- The moving closure of a vacuum valve in a 35 mm pumping line. Each machine has two such valves: 40 a year.
- Datum: the seat's plane and the valve's axis.
- The seat is a flat stainless ring round a 32 mm throat, at the bottom of a 52 mm bore.
- An air cylinder's rod comes from above. It is 12 across and ends in an M6 thread, 8 long; its shoulder stands 16 above the seat when the valve is shut.
- A spring in the cylinder presses the closure down with 450 N. Air lifts it by 20.
- The throat may be at 1 bar while the space above is at high vacuum, and nothing may leak past or through.
- On opening, air rushes over the seal, which must stay in place.

I seal with an O-ring 37 × 3 in the poppet's face, just outside the throat. Stretched in its groove, the ring is 41 across its middle. One bar below it lifts with 0.1 × π/4 × 41² = 132 N, so 318 N of the spring's force is left to squeeze the ring.

A plain groove would lose the ring in the rush of air. This one is a dovetail, and its inner lip is 38.3 across, so the ring is stretched a little and grips about 0.2 under that lip. The groove is 2.3 deep, which squeezes the cord by 23 % when metal meets metal. 

The groove is 47.7 across at its floor. A disc of 50.5 leaves a wall outside it and still has 0.75 all round in the bore.

The disc is 8 thick, too little for the rod's thread, so a hub raises it to 16. The M6 hole is 10 deep and blind: a through hole would be a leak. The rod's thread fills 8 of the 10, and air shut in below it would bleed slowly into the high vacuum. So a 1.5 mm hole vents it from the hub's side, starting 12 above the face and sloping 30° down into the bottom of the M6 hole. That opens above the seat, so it is no leak. It is turned from 304L, milled for the groove, drilled for the vent and electropolished.

The model, in OpenSCAD:

```openscad
// Line valve poppet.

$fn = 96;
eps = 0.01;

// the dovetail for a 3 mm O-ring cord
DOVETAIL_FLOOR = 6.3;
DOVETAIL_ANGLE = 55;  // flank angle

POPPET_H = 16;
POPPET_SEAL = [37, 3];  // O-ring: bore, cord
POPPET_GROOVE = [POPPET_SEAL[0] + 1.4, POPPET_SEAL[1]];  // stretches the ring under the groove's inner lip, so that the rush of air doesn't lift it out

// The depth of an O-ring's groove: 23% squeeze.
function squeezed(cord) = round(7.7 * cord) / 10;

// Revolves an outline of [diameter, z] about z.
module turned(profile) {
    rotate_extrude()
        polygon([for (p = profile) [p[0] / 2, p[1]]]);
}

// Keeps its O-ring when the joint opens; the face is z = 0.
module dovetail_groove(bore, cord) {
    middle = bore + cord;
    depth = squeezed(cord);
    floor_w = DOVETAIL_FLOOR;
    mouth = floor_w - 2 * depth / tan(DOVETAIL_ANGLE);

    turned([
        [middle - mouth, -eps],
        [middle + mouth, -eps],
        [middle + mouth, 0],
        [middle + floor_w, depth],
        [middle - floor_w, depth],
        [middle - mouth, 0]
    ]);

    // the hole that lets the cutter in
    translate([middle / 2, 0, -eps])
        cylinder(d = floor_w + 0.1, h = depth + eps);
}

module line_valve_poppet() {
    difference() {
        turned([[0, 0], [50.5, 0], [50.5, 8], [24, 8], [20, POPPET_H], [0, POPPET_H]]);
        dovetail_groove(POPPET_GROOVE[0], POPPET_GROOVE[1]);
        translate([0, 0, POPPET_H - 10])
            cylinder(d = 6, h = 10 + eps);

        // vents the bottom of the blind thread to the space above the seat
        translate([11, 0, 12])  // on the hub's side
            rotate([0, 60, 0])
                translate([0, 0, -10.5])
                    cylinder(d = 1.5, h = 12);
    }
}

line_valve_poppet();
```
